Please design the mount for a blower motor, 300 a year. The blower's housing is thin ABS; its back wall is 3 mm thick with a 96 mm hole on the fan's axis, and would flex under the motor by itself. The motor is 92 mm in diameter and weighs 1.1 kg with its shaft. It has a 26 mm spigot 3 mm long, and four M4 threads on a 64 mm circle at 45° to the upright. Six 4.5 mm holes pass through the wall on a 108 mm radius, the first 30° from the bottom and then every 60°; they are reached from outside only. Inside, the wall is flat out to 123 mm radius, and the fan wheel turns 9 mm from it. The motor gives 0.6 N m at most and runs at 1,400 rpm. The hole round the motor must not leak air.

The plate goes inside the housing, flat on the wall, so that it stiffens the ABS and covers the 96 mm hole while the motor passes out through it. A disc of 118 mm radius reaches 10 mm past the mounting holes and stays on the flat part of the wall.

It is 3 mm aluminium, as thick as the spigot is long. The fan wheel limits what may stand on it: 9 mm less 3 mm of plate and 2.2 mm of screw head leaves 3.8 mm clear.

The centre hole is 26.3 mm and locates the spigot. Four 4.5 mm holes take the motor's screws. The six outer holes are 5.4 mm, for clinch nuts, because the screws come from outside and nobody can hold a nut within.

Everything is flat, so the plate is laser-cut, the nut holes are drilled, and tumbling removes the burrs.

The model, in build123d:

```python
"""Motor plate."""

import math
from build123d import *

PLATE = 3
CLEAR = {3: 3.4, 4: 4.5, 5: 5.5, 6: 6.6, 8: 9, 10: 11}
CLINCH_HOLE = {3: 4.2, 4: 5.4}
MOTOR_PCD = 64
SPIGOT_D = 26
MOUNT_R = 108


def sin(angle):
    return math.sin(math.radians(angle))


def cos(angle):
    return math.cos(math.radians(angle))


def around(radius, angle):
    """The point at that angle from the bottom, which is -Y."""
    return radius * sin(angle), -radius * cos(angle)


def corners(angle):
    return angle, -angle, 180 - angle, 180 + angle


def holes(diameter, points):
    """Round holes in the open sketch."""
    with Locations(*points):
        Circle(diameter / 2, mode=Mode.SUBTRACT)


MOUNTS = [around(MOUNT_R, a) for a in range(30, 360, 60)]
MOTOR_SCREWS = [around(MOTOR_PCD / 2, a) for a in corners(45)]

with BuildPart() as plate:
    with BuildSketch():
        Circle(MOUNT_R + 10)
        Circle(SPIGOT_D / 2 + 0.15, mode=Mode.SUBTRACT)
        holes(CLEAR[4], MOTOR_SCREWS)
        holes(CLINCH_HOLE[4], MOUNTS)
    extrude(amount=PLATE)

result = plate.part
```
